This lid covers the dial of a hand compass, carries its 57 x 57 x 1.1 mm sighting mirror and an aiming notch, and swings 180 degrees until its back lies on the map with the plate's map face, which is 9 mm from the hinge axis and ends in line with it. Measured from that axis and the centre line, the plate's three knuckles (radius 2.75 mm) span 4.3 mm either side of centre and 9.7 to 16.3 mm on both sides; two coiled pins, 20 mm long and 2.75 mm across when free, end 21.7 mm out; the dial is centred 35 mm away, 57 mm across at its foot and 45.3 mm at its top, 5 mm behind the axis; a seat for the rim lies 73 to 76 mm away, 3.7 mm in front of the axis; and a hook grips a lip 77.1 mm away, 2.9 mm behind it. A 2.2 mm cord leaves the plate 22.6 mm off centre, the thumb pulls with up to 10 N, and 100,000 are needed a year.

The lid has to be light, dark around the mirror and stiff enough for a thumb's pull, so I mould it in black ABS as a shallow tray with 1.7 mm side walls. Its back is 9 mm from the axis, like the map face, so both lie flat when open. The floor is 2.1 mm thick under the mirror, whose face then clears the dial by 0.8 mm. The mirror's pocket has 0.15 mm of room a side, which sets its line on the sight and shields its edges.

The floor runs on under the hinge to meet the plate's end, as the open stop. The knuckles stand between and outside the plate's with 0.15 mm of play, and their 2.55 mm bores squeeze the pins for friction. Ribs back up the wall behind them.

In front stands an 8 mm wide sight with a vee 1.4 mm deep; its inner end is the lip for the hook. A notch and a groove at one rear corner let the cord through.

The model, in CadQuery:

```python
"""Lid, drawn closed.

x = 0 is the centre line, with the cord on the -x side; y = 0 is the plate's free end;
z = 0 is the lid's back, and z rises toward the plate.
The hinge axis, from which the brief measures, lies at y = 118, z = 9.
"""

import cadquery as cq
from math import atan2, degrees, hypot, radians, tan

draft, fine_draft = 1, 0.5
plate_l = 118
plate_w = 64
plate_t = 2.5
plate_z = 15.5
hinge_y, hinge_z = plate_l, (plate_z + plate_t) / 2
hinge_drop, hinge_half, knuckle_r = plate_z - hinge_z, 21.7, 2.75
plate_knuckles = [(-16.3, -9.7), (-4.3, 4.3), (9.7, 16.3)]
knuckle_play = 0.15
lug_top, ears, ear_y, ear_r = (117, 12.3), [(-32, -28), (28, 32)], 116.8, 2.2
hinge_bore, bore_floor = 2.55, 1.2  # each side's bore ends blind in the middle knuckle
lid_w, lid_front, lid_back, lid_h, lid_wall, lid_corner = 64.5, 43, 115.8, 12.7, 1.7, 2
nose_z, nose_run = 7, 5.3
back_wall, lid_floor = 3.4, 2.1  # the floor runs on under the hinge and meets the plate's end when open
bay_notch, side_notches = 1, [(7.7, 2.5), (1.5, 0.5)]  # depth and corner: lanyard, other side
cord_room = 1.3  # a groove for the lanyard when the lid is open
rib_w, rib_top, rib_foot = 2.6, 4, 7.3  # behind each knuckle
sight_w, sight_out, sight_z, sight_vee = 8, 2.1, 6.1, 1.4
mirror_size, mirror_y = (57, 57, 1.1), 78.8
mirror_room = 0.15  # the pocket sets the mirror's line on the sight, and shields its edges


def lean(height):
    return height * tan(radians(draft))


def hinge_bores(z):
    """The right and the left bore, which side cores form."""
    return [
        cq.Workplane("YZ", origin=(side * bore_floor, hinge_y, z)).circle(hinge_bore / 2).extrude(side * plate_w)
        for side in (1, -1)
    ]


def lid_body(wall=0, back=0, floor=0):
    """The lid's outer body, or the room inside its walls and floor."""
    front, rear, height = lid_front + wall, lid_back - back, lid_h - floor

    def outline(inset):
        return (
            cq.Sketch()
            .rect(lid_w - 2 * wall - 2 * inset, rear - front - 2 * inset)
            .vertices("<Y")
            .fillet(max(lid_corner - wall, 0.8) - inset)
            .reset()
            .vertices(">Y")
            .fillet(0.8 - inset)
            .reset()
        )

    nose = (
        cq.Workplane(cq.Plane((0, lid_front + nose_run, 0), (1, 0, 0), (0, nose_z, nose_run)))
        .workplane(offset=wall)
        .rect(2 * lid_w, 2 * lid_w)
        .extrude(-2 * lid_h)
    )
    return (
        cq.Workplane("XY", origin=(0, (front + rear) / 2, lid_h))
        .placeSketch(outline(0), outline(lean(height)).moved(cq.Location((0, 0, -height))))
        .loft()
        .cut(nose)
        .faces("<Z")
        .edges()
        .fillet(0.4 if wall else 0.6)
    )


def lid_bays():
    """The room for the plate's knuckles, behind the lid's back wall and over it."""
    bays = cq.Workplane("XY", origin=(0, 0, plate_z))
    end = hinge_y + hinge_drop
    for y, z in ((lid_back - back_wall + lid_wall, lid_floor), (lid_back - 2 * back_wall, lid_h - bay_notch)):
        for x0, x1 in plate_knuckles:
            bays = (
                bays.moveTo((x0 + x1) / 2, (y + end) / 2)
                .rect(x1 - x0 + 2 * knuckle_play, end - y)
                .extrude(z - plate_z, taper=fine_draft)
            )
    return bays


def sight_outline(inset):
    """The sight's outline from its front edge, with the vee in it."""
    x, y = sight_w / 2 - inset, sight_out + lid_wall - 0.3 - inset
    vee = sight_vee + inset * 2**0.5
    return [(-x, inset), (inset - vee, inset), (0, vee), (vee - inset, inset), (x, inset), (x, y), (-x, y)]


lug_y, lug_z = lug_top[0] - hinge_y, lug_top[1] - hinge_z
lugs = (
    cq.Workplane("YZ")
    .polyline([
        (lid_back - lid_wall, 0),
        (hinge_y, 0),
        (hinge_y + lean(hinge_z), hinge_z),
        (lid_back - lid_wall, hinge_z),
    ])
    .close()
    .extrude(lid_w / 2, both=True)
    .union(
        cq.Workplane("YZ")
        .center(hinge_y + lug_y / 2, hinge_z + lug_z / 2)
        .slot2D(hypot(lug_y, lug_z) + 2 * knuckle_r, 2 * knuckle_r, degrees(atan2(lug_z, lug_y)))
        .extrude(lid_w / 2, both=True)
    )
    .intersect(
        cq.Workplane("XY", origin=(0, hinge_y, lid_h))
        .rect(2 * hinge_half, 2 * hinge_drop)
        .extrude(plate_z, both=True, taper=fine_draft)
    )
)

lid = lid_body().cut(lid_body(lid_wall, back_wall, lid_floor + mirror_size[2]))
lid = lid.cut(
    cq.Workplane("XY", origin=(0, mirror_y, lid_floor)).box(
        mirror_size[0] + 2 * mirror_room,
        mirror_size[1] + 2 * mirror_room,
        mirror_size[2],
        centered=(True, True, False),
    )
)
for (x0, x1), (deep, corner) in zip([(ears[0][1], -hinge_half), (hinge_half, ears[1][0])], side_notches):
    notch = (
        cq.Sketch()
        .polygon([
            (x0, lid_h),
            (x0 + lean(deep), lid_h - deep),
            (x1 - lean(deep), lid_h - deep),
            (x1, lid_h),
            (x0, lid_h),
        ])
        .vertices("<Y")
        .fillet(corner)
        .reset()
    )
    lid = lid.cut(
        cq.Workplane("XZ", origin=(0, lid_back, 0)).placeSketch(notch).extrude(back_wall + 0.5, both=True)
    )
groove = (
    cq.Sketch()
    .rect(-hinge_half - ears[0][1] - 0.2, 2 * (cord_room + lean(lid_h)))
    .vertices()
    .fillet(1)
    .reset()
)
lid = lid.cut(
    cq.Workplane("XY", origin=((ears[0][1] - hinge_half) / 2, lid_back, lid_h))
    .placeSketch(groove)
    .extrude(-lid_h, taper=draft)
)
lid = lid.union(lugs)
for x0, x1 in ears:
    lid = lid.union(cq.Workplane("YZ", origin=(x0, ear_y, lid_h)).circle(ear_r).extrude(x1 - x0))
for room in (lid_bays(), *hinge_bores(hinge_z)):
    lid = lid.cut(room)

ends = [-hinge_half, *sum(plate_knuckles, ()), hinge_half]
for x0, x1 in zip(ends[::2], ends[1::2]):
    lid = lid.union(
        cq.Workplane("XY", origin=((x0 + x1) / 2, lid_back - (lid_wall + rib_top) / 2, lid_h))
        .rect(rib_w, rib_top - lid_wall)
        .workplane(offset=lid_floor - lid_h)
        .center(0, (rib_top - rib_foot) / 2)
        .rect(rib_w + 2 * lean(lid_h), rib_foot - lid_wall)
        .loft()
    )

# sight, whose end the catch hooks over
lid = lid.union(
    cq.Workplane("XY", origin=(0, lid_front - sight_out, lid_h))
    .polyline(sight_outline(0))
    .close()
    .workplane(offset=sight_z - lid_h)
    .polyline(sight_outline(lean(lid_h - sight_z)))
    .close()
    .loft()
)

result = lid
```
